This is the left side member of a field robot's welded frame, 2,010 mm long and 120 mm high to match the cross members, whose webs meet its inner side at 0, 475, 840, 1,540 and 2,010 mm from its front end; a round cross tube meets it at 660 mm. Measured from the same end, and inward from its outer face, it must take on its underside two M10 tank bolts at 45 and 440 (27 in), four M4 screws at 1,143, 1,187, 1,215 and 1,259 (28 in) and three M6 screws at 1,570, 1,700 and 1,910 (27 in), and on top two M6 screws at 12 and 134 (26 in). Bending reaches 1 kN m near 1,660 mm, three times that on bumps, in rain and mud, and one is needed a year.

The cross members must reach the rail's inner side, and screws must enter from above and below, so an open channel facing inward suits: a 120 mm web with 50 mm flanges. It is laser-cut from 4 mm S355 and folded with 5 mm inside radius, which needs no tooling for a single piece. Its section modulus is about 28,800 mm³, so 3 kN m on bumps gives 104 MPa, well under the 355 MPa yield.

All holes are cut in the flat. The M10 bolts get 11 mm clearance holes. Four millimetres is too thin for a sound M6 thread, so those five places get 8 mm holes with weld nuts inside the channel. The nuts are to DIN 929, and their 8 mm collar would not enter a plain 6.6 mm clearance hole. The M4 screws carry little and are tapped straight into the flange. The rail is galvanised after welding, since the open section lets the zinc reach and leave every face. Zinc fills threads, so the M4 holes, cut at 3.3 mm, are tapped only after that, and the weld nuts are then tapped clean.

The model, in CadQuery:

```python
"""Near rail, the left one.

The origin lies on the outer face at mid height, 710 mm behind the front end, which is at x = -710; +y points inward and +z up.
"""

import cadquery as cq

CLEAR = {3: 3.4, 4: 4.5, 5: 5.5, 6: 6.6, 8: 9, 10: 11, 12: 13.5, 14: 15.5, 16: 17.5}
NUT_HOLE = {6: 8}  # takes the collar of a DIN 929 weld nut


def grid(us, vs):
    return [(u, v) for u in us for v in vs]


def both(v):
    return (-v, v)


def shift(points, du, dv=0):
    return [(u + du, v + dv) for u, v in points]


WHEELBASE = 1900
TRACK = 1500
AXLE_X, WHEEL_Y = WHEELBASE / 2, TRACK / 2
NOSE_X, TAIL_X, RAIL_Y = -710, 1300, 875
FRAME_BOTTOM, FRAME_TOP = 720, 840
FRAME_HALF = (FRAME_TOP - FRAME_BOTTOM) / 2
TANK_X = (-645, -290)
TANK_BOLTS = grid((TANK_X[0] - 20, TANK_X[1] + 20), both(RAIL_Y - 27))
STAND_X = -637
STAND_SCREWS = grid(both(61), [0])
STAND_SCREW_Y = RAIL_Y - 26
JUNCTION_XS, JUNCTION_Y = (455, 527), -RAIL_Y + 28
JUNCTION_SCREWS = grid(both(22), [0])
GUARD_SCREWS = grid((-90, 40, 250), (-98, 183))  # about a point 1,660 mm from the front end and 125 mm in from the outer face
CHANNEL_T, CHANNEL_R, FLANGE = 4, 5, 50  # the rails' section


def bar(y, half, r):
    """A bar as long as the rail, from y to the flanges' edges, its two outer edges rounded."""
    return (
        cq.Workplane("XY", origin=(NOSE_X, y, -half))
        .box(TAIL_X - NOSE_X, FLANGE - y, 2 * half, centered=False)
        .edges("|X and <Y")
        .fillet(r)
    )


def flange_holes(d, points, bottom):
    """Cutters through the flange whose lower face is at bottom."""
    return (
        cq.Workplane("XY", origin=(0, 0, bottom))
        .pushPoints(points)
        .circle(d / 2)
        .extrude(CHANNEL_T)
    )


tank_bolts = [(x, y + RAIL_Y) for x, y in TANK_BOLTS if y < 0]
stand_nuts = shift(STAND_SCREWS, STAND_X, RAIL_Y - STAND_SCREW_Y)
guard_nuts = [(AXLE_X + x, RAIL_Y - WHEEL_Y + y) for x, y in GUARD_SCREWS if y < 0]
junction_taps = [p for x in JUNCTION_XS for p in shift(JUNCTION_SCREWS, x, RAIL_Y + JUNCTION_Y)]

result = (
    bar(0, FRAME_HALF, CHANNEL_R + CHANNEL_T)
    .cut(bar(CHANNEL_T, FRAME_HALF - CHANNEL_T, CHANNEL_R))
    .cut(flange_holes(CLEAR[10], tank_bolts, -FRAME_HALF))
    .cut(flange_holes(NUT_HOLE[6], stand_nuts, FRAME_HALF - CHANNEL_T))
    .cut(flange_holes(NUT_HOLE[6], guard_nuts, -FRAME_HALF))
    .cut(flange_holes(4, junction_taps, -FRAME_HALF))
)
```
